Our drone's camera looks out through an acrylic dome under the belly. Something has to hold the dome's flange up against its gasket without cracking it. 24 a year.

Datum is the dome's axis. The flange is flat, 2.2 mm thick and 482 mm across. It starts where the dome's outer bend ends, at 437.5 mm diameter. It has eight 6.5 mm holes on a 462 mm circle, evenly spaced, the first 22.5° from the crosswise axis. M5 button-head screws come from below and go into threads in the fuselage. The gasket is soft foam, 3 mm thick, and should end up at 2 mm.

Wind and the dome's weight pull down with about 150 N at worst. The belly is 490 mm wide, and the part is in full view.

Acrylic cracks when a screw head presses on it directly. A flat ring under the flange spreads the eight screws over the whole rim. Wind and weight put only 150 / 8 = 19 N on each. The gasket, as wide as the ring, adds more: soft closed-cell foam squeezed by a third pushes back with about 0.03 MPa, which over 29,000 mm² is 870 N, or 109 N a screw. Even 128 N is little for an M5, so what counts is even pressure between them.

The screws are 177 mm apart. I use 4.76 mm 5052 sheet with a 20 mm wide band: 482 mm outside, level with the flange, and 442 mm inside. That leaves a little over 2 mm to the dome's bend, so the ring never bears on the curved part, where the acrylic would split.

The sheet is this thick to squeeze the foam between the screws too. The foam pushes with 0.03 × 20 = 0.6 N/mm. In 2.28 mm sheet, a span held level at both screws would sag 0.6 × 177⁴ / (384 × 70,000 × 19.8) = 1.1 mm, more than the whole 1 mm of squeeze, and the acrylic flange would have to do the ring's work. In 4.76 mm sheet the section's 19.8 mm⁴ becomes 20 × 4.76³ / 12 = 180 mm⁴, which cuts the sag to 0.12 mm. The screws are M5 × 16.

The holes are 5.5 mm. The dome's own holes are larger, so the acrylic can grow and shrink under the ring. It is one laser cut with no folds, then painted.

The model, in FreeCAD:

```python
"""Dome ring."""

import math
import FreeCAD as App
import Part
from FreeCAD import Vector

LEAF = 4.76
CLEAR = {3: 3.4, 4: 4.5, 5: 5.5, 6: 6.6, 8: 9, 10: 11, 12: 13}
DOME_R = 214
DOME_FLANGE = 241
DOME_SCREWS = 231


def circle_of(diameter, count, start=0):
    return [(diameter / 2 * math.cos(a), diameter / 2 * math.sin(a)) for a in (math.radians(start + 360 * k / count) for k in range(count))]


def rounds(points, diameter, z0, z1):
    return [Part.makeCylinder(diameter / 2, z1 - z0, Vector(x, y, z0)) for x, y in points]


def dome_screws(y=0):
    return [(a, y + b) for a, b in circle_of(2 * DOME_SCREWS, 8, 22.5)]


thickness = LEAF  # stiff enough to squeeze the gasket between the screws

ring = Part.makeCylinder(DOME_FLANGE, thickness)
ring = ring.cut(Part.makeCylinder(DOME_R + 7, thickness))
ring = ring.cut(rounds(dome_screws(), CLEAR[5], 0, thickness))

result = ring
Part.show(result)
```
